- Keeps five solenoid valves and their driver board dry on the side of an underwater vehicle, at up to 0.3 MPa outside.
- Valve bank: 26 x 96 mm, 32 mm high, two M3 screws 88 mm apart. It seals with O-rings on the surface beneath it. Six air ports lie in a row at 14 mm pitch; three exhausts lie beside the last three, 13 mm away. The two rows run 6.5 mm either side of the line through the screws, and the six ports are centred between the screws. Seen from above, with the last port farthest away, the exhausts are on the right.
- Each port continues to an M5 fitting outside. No air may enter the dry room.
- Board: 28 x 104 mm on two M3 spacers, 96 mm apart.
- One cable penetrator and one relief valve, both M10 x 1.
- A flat, removable lid, 6 mm thick.
- Vehicle side plate: two M5 threads 124 mm apart; M5 x 90 screws, put in from outboard.
- Quantity: one a year.

If the valve bank sits on the floor, the floor can be its manifold. Nine M5 ports run straight through 12 mm of metal into the bank's O-rings, so air never meets the dry room.

The box is milled from a block of aluminium 6061-T6, 84 x 140 x 52 mm, with a pocket of 62 x 118 x 40 mm. Bank and board lie side by side in it.

The 11 mm rim isn't there for strength. A long wall, taken as free at the top, sees 0.3 x 40²/2 over 11²/6 = 12 MPa. The rim has to hold an O-ring groove, 2.7 mm wide and 1.6 mm deep, with six M3 threads outside it.

Two 5.5 mm holes cross the full width within the floor's thickness, just beyond the pocket's ends. The long screws thus pass under the end walls and never enter the dry room. Both M10 ports sit in one end wall.

CAD program (FreeCAD, mm):

```python
"""Valve box."""

import FreeCAD as App
import Part
from FreeCAD import Vector

SIDES, ENDS = (-1, 1), (-1, 1)  # starboard and port; bow and stern
X, Y, Z = Vector(1, 0, 0), Vector(0, 1, 0), Vector(0, 0, 1)
PITCH = {3: 0.5, 4: 0.7, 5: 0.8, 6: 1, 8: 1, 10: 1, 12: 1.5, 16: 1.5}  # ports from M8 up are fine
CLEARANCE = {3: 3.4, 4: 4.5, 5: 5.5, 6: 6.6}
GROOVE_W = 2.7
GLAND_THREAD = 10
VALVE_BOX = (84, 140, 52)
VALVE_RIM = 11
VALVE_FLOOR = 12
VALVE_HOLES = 124
VALVE_CORNER, VALVE_GROOVE_AT, VALVE_GROOVE_DEPTH, VALVE_PORT_X, VALVE_PORT_Z = 8, 2.8, 1.6, 14, 34
BANK_X = 15
BANK_Y = -7
BANK_PITCH = 14
BANK_ROWS = 13
BANK_HOLES = 88
VALVE_BOARD_X = -15
VALVE_BOARD_HOLES = 96


def tapped(place, into, d, depth, drilled=None):
    """A blind thread, with the core hole and the drill's point below it."""
    pitch = PITCH[d]
    core, floor = (d - pitch) / 2, drilled or depth + 2 * pitch
    thread = Part.makeCylinder(d / 2, depth, place, into)
    core_hole = Part.makeCylinder(core, floor - depth, place + into * depth, into)
    point = Part.makeCone(core, 0, 0.6 * core, place + into * floor, into)
    return thread.fuse([core_hole, point]).removeSplitter()


LID_SCREWS = [(side * (VALVE_BOX[0] / 2 - 4), k * (VALVE_BOX[1] / 2 - 8)) for k in (-1, 0, 1) for side in SIDES]
BANK_STATIONS = [BANK_Y + (k - 2.5) * BANK_PITCH for k in range(6)]  # supply, two launchers, two gates, grabber
AIR_PORTS = [(BANK_X - BANK_ROWS / 2, y) for y in BANK_STATIONS]
EXHAUST_PORTS = [(BANK_X + BANK_ROWS / 2, y) for y in BANK_STATIONS[3:]]  # one for each valve that lets air out again
VALVE_BOARD_SCREWS = [(0, end * VALVE_BOARD_HOLES / 2) for end in ENDS]
VALVE_ROOM = (VALVE_BOX[0] - 2 * VALVE_RIM, VALVE_BOX[1] - 2 * VALVE_RIM)
VALVE_PORTS = [Vector(side * VALVE_PORT_X, -VALVE_BOX[1] / 2, VALVE_PORT_Z) for side in SIDES]
BANK_SCREWS = [(BANK_X, BANK_Y + end * BANK_HOLES / 2) for end in ENDS]


def lid_line(out):
    """Width, length and corner radius of the outline that lies out beyond the valve box's pocket."""
    return VALVE_ROOM[0] + 2 * out, VALVE_ROOM[1] + 2 * out, VALVE_CORNER + out


def rounded_block(width, length, radius, z, height):
    """A block centred on the z axis that stands on z, with its upright edges rounded."""
    block = Part.makeBox(width, length, height, Vector(-width / 2, -length / 2, z))
    upright = [e for e in block.Edges if abs(e.Vertexes[0].Z - e.Vertexes[1].Z) > 0.01]
    return block.makeFillet(radius, upright)


def make_valve_box():
    """The valve bank seals on its floor, over supply, five outlets and three exhausts, so that no air line opens into the dry room."""
    box = Part.makeBox(*VALVE_BOX, Vector(-VALVE_BOX[0] / 2, -VALVE_BOX[1] / 2, 0))
    box = box.cut(rounded_block(*lid_line(0), VALVE_FLOOR, VALVE_BOX[2]))

    groove_z = VALVE_BOX[2] - VALVE_GROOVE_DEPTH
    groove = rounded_block(*lid_line(VALVE_GROOVE_AT + GROOVE_W / 2), groove_z, VALVE_GROOVE_DEPTH)
    groove = groove.cut(rounded_block(*lid_line(VALVE_GROOVE_AT - GROOVE_W / 2), groove_z, VALVE_GROOVE_DEPTH))
    box = box.cut(groove)

    holes = [tapped(Vector(x, y, VALVE_BOX[2]), -Z, 3, 8) for x, y in LID_SCREWS]
    floor_screws = BANK_SCREWS + [(VALVE_BOARD_X + x, y) for x, y in VALVE_BOARD_SCREWS]
    holes += [tapped(Vector(x, y, VALVE_FLOOR), -Z, 3, 7) for x, y in floor_screws]
    holes += [tapped(Vector(x, y, 0), Z, 5, 7, VALVE_FLOOR + 1) for x, y in AIR_PORTS + EXHAUST_PORTS]
    for end in ENDS:
        start = Vector(VALVE_BOX[0] / 2, end * VALVE_HOLES / 2, VALVE_FLOOR / 2)
        holes.append(Part.makeCylinder(CLEARANCE[5] / 2, VALVE_BOX[0], start, -X))
    holes += [Part.makeCylinder(GLAND_THREAD / 2, VALVE_RIM, port, Y) for port in VALVE_PORTS]
    return box.cut(holes).removeSplitter()


result = make_valve_box()
Part.show(result)
```
